A skin electrode for a prosthetic arm needs a housing for its amplifier. The skin face is at zero, and x runs along the length from the centre.
- The socket's window takes 29 by 19 mm, with 12 mm of depth.
- The skin plate closes the open side. Its flange is 1.2 mm thick, a step of 25.8 by 15.8 mm on it enters the case up to 2 mm, and it carries a 25.4 by 15.4 mm board up to 2.8 mm.
- A gain knob, 6.2 mm in diameter, is turned from behind at x = 4.2. Its O-ring has a 1.5 mm cord.
- A flat lead, 3.3 by 1.1 mm, leaves at x = −7.4 and is sealed in afterwards. Inside the case a cable tie, 5.1 by 3 mm outside without its head, is drawn round it, with its top 7.5 mm up. The head, 2.6 mm wide, stands out toward the knob as far as x = −3.75.
- Rubber pegs hold the electrode at both ends. Their feet are 4 by 3.2 by 3.4 mm, centred 8.2 mm up, and rise 0.6 mm more at the inner end. They are glued in from behind.
- Sweat must stay out. 2,400 a year.

Sweat decides most of this shape: every opening needs its own seal. The case is a tub, injection moulded in ABS, which can be welded by ultrasound to the skin plate. Its rim is 1.5 mm wide for that weld, and leaves 0.1 mm round the plate's step and about 0.3 mm round the board.

Outside it is 29 by 19 mm and ends 10.6 mm from the skin, with sides leaning 2° for the mould. Three kinds of boss hang from the ceiling:
- The knob's gland is 8.6 mm wide, which squeezes the O-ring by a fifth. An 18° lead-in at its mouth guides the ring.
- The lead's well, 2.2 by 4.4 mm and 3 mm deep, holds the potting resin. Its bottom is open, so the lead is drawn back until its tie covers it, and only then is the resin poured.
- The pegs' pockets have 1.1 mm walls toward the inside, so they do not open into the case.

The part in CadQuery (millimetres):

```python
"""Electrode case."""

from math import radians, tan
import cadquery as cq

DRAFT = 1

WELD_BEAD = (1, 0.1)
ELECTRODE, ELECTRODE_CORNER, ELECTRODE_WALL, ELECTRODE_BEVEL, ELECTRODE_RIM = (29, 19, 10.6), 4.6, 1.4, 2, 1.5
FACE_FLANGE = 1.2
ELECTRODE_BLEND = 2
KNOB_AT = (4.2, 0)
KNOB_D = 6.2
KNOB_GLAND = (8.6, 1.8)
KNOB_BOSS = (11.2, 2.8)
SEAL_LEAD = 1
SEAL_LEAD_ANGLE = 18
SEAL_RAMP = 2 * SEAL_LEAD * tan(radians(SEAL_LEAD_ANGLE))
PEG_FOOT = (4, 3.2, 3.4)
PEG_Z = 8.2
POCKET_WALL = 1.1
LEAD_SLOT = (2.2, 4.4)
LEAD_SLOT_X = -7.4
LEAD_WELL = 3
LEAD_BED = (5.4, 0.25)


def turned(section):
    return cq.Workplane("XZ").polyline(section).close().revolve(360, (0, 0, 0), (0, 1, 0))


def rounded(length, width, corner):
    return cq.Sketch().rect(length, width).vertices().fillet(corner).reset()


def drafted(length, width, corner, start, end, x=0, taper=DRAFT):
    """A rounded block that has its sizes at z = start and narrows toward z = end."""
    return (
        cq.Workplane("XY", origin=(x, 0, start))
        .placeSketch(rounded(length, width, corner))
        .extrude(end - start, taper=taper)
    )


def peg(d, start, end, taper=DRAFT):
    """A round boss or core pin that has its diameter at z = start and narrows toward z = end."""
    return turned([(0, start), (d / 2, start), (d / 2 - abs(end - start) * tan(radians(taper)), end), (0, end)])


def span(x0, x1, width, corner, start, end, taper=DRAFT):
    return drafted(x1 - x0, width, corner, start, end, (x0 + x1) / 2, taper)


ELECTRODE_SEAM, ELECTRODE_CEILING = FACE_FLANGE + WELD_BEAD[1], ELECTRODE[2] - ELECTRODE_WALL


def bevelled(inset, start, end):
    """The electrode's shape, inset by a wall."""
    length, width, height = ELECTRODE
    shoulder = height - ELECTRODE_BEVEL - 0.4 * inset
    sections = [
        rounded(
            length - 2 * (inset + more), width - 2 * (inset + more), ELECTRODE_CORNER - inset - 0.6 * more
        ).moved(cq.Location(cq.Vector(0, 0, z)))
        for z, more in (
            (start, 0),
            (shoulder, (shoulder - start) * tan(radians(2))),
            (end, ELECTRODE_BEVEL + 0.3 - 0.6 * inset),
        )
    ]

    def is_upper_rim(edge):
        z0, z1 = edge.startPoint().z, edge.endPoint().z
        return abs(z0 - z1) < 1e-4 and z0 > start + 1

    return (
        cq.Workplane("XY")
        .placeSketch(*sections)
        .loft(ruled=True)
        .edges()
        .filter(is_upper_rim)
        .fillet(ELECTRODE_BLEND - inset)
    )


def electrode_room():
    return bevelled(ELECTRODE_RIM, ELECTRODE_SEAM, ELECTRODE_CEILING)


def peg_pockets():
    pocket = span(ELECTRODE[0] / 2 - PEG_FOOT[0] - 0.2, ELECTRODE[0] / 2 + 1, PEG_FOOT[1] + 0.3, 0.3,
                  ELECTRODE[2] + 1, PEG_Z - PEG_FOOT[2] / 2)
    return [pocket, pocket.rotate((0, 0, 0), (0, 0, 1), 180)]


def electrode_bosses():
    """Under the ceiling: walls round the pegs' pockets, the gland of the knob and the well of the lead."""
    top, inner = ELECTRODE_CEILING + 0.1, ELECTRODE[0] / 2 - PEG_FOOT[0] - 0.2 - POCKET_WALL
    wall = span(inner, ELECTRODE[0] / 2 - 1.2, PEG_FOOT[1] + 0.3 + 2 * POCKET_WALL, 0.3,
                top, PEG_Z - PEG_FOOT[2] / 2 - POCKET_WALL)
    return [
        wall,
        wall.rotate((0, 0, 0), (0, 0, 1), 180),
        peg(KNOB_BOSS[0], top, ELECTRODE_CEILING - KNOB_BOSS[1]).translate((*KNOB_AT, 0)),
        drafted(*(size + 2 * POCKET_WALL for size in LEAD_SLOT), 1, top, ELECTRODE[2] - LEAD_WELL, LEAD_SLOT_X),
    ]


def knob_bore():
    """The knob's hole, its gland and the seal's lead-in."""
    hole, gland, bottom = KNOB_D / 2 + 0.1, KNOB_GLAND[0] / 2, ELECTRODE_CEILING - KNOB_BOSS[1]
    return turned([
        (0, bottom),
        (gland + SEAL_RAMP / 2, bottom),
        (gland, bottom + SEAL_LEAD),
        (gland, ELECTRODE_CEILING),
        (hole, ELECTRODE_CEILING),
        (hole, ELECTRODE[2]),
        (0, ELECTRODE[2]),
    ]).translate((*KNOB_AT, 0))


case = bevelled(0, ELECTRODE_SEAM, ELECTRODE[2]).cut(electrode_room())
for boss in electrode_bosses():
    case = case.union(boss)
for pocket in peg_pockets():
    case = case.cut(pocket)
case = (
    case.cut(knob_bore())
    .cut(drafted(*LEAD_SLOT, 0.6, ELECTRODE[2], ELECTRODE[2] - LEAD_WELL, LEAD_SLOT_X, taper=0))
    .cut(span(LEAD_SLOT_X, LEAD_SLOT_X + LEAD_BED[0], LEAD_SLOT[1] - 0.2, 0.3,
              ELECTRODE[2], ELECTRODE[2] - LEAD_BED[1]))
)

result = case
```
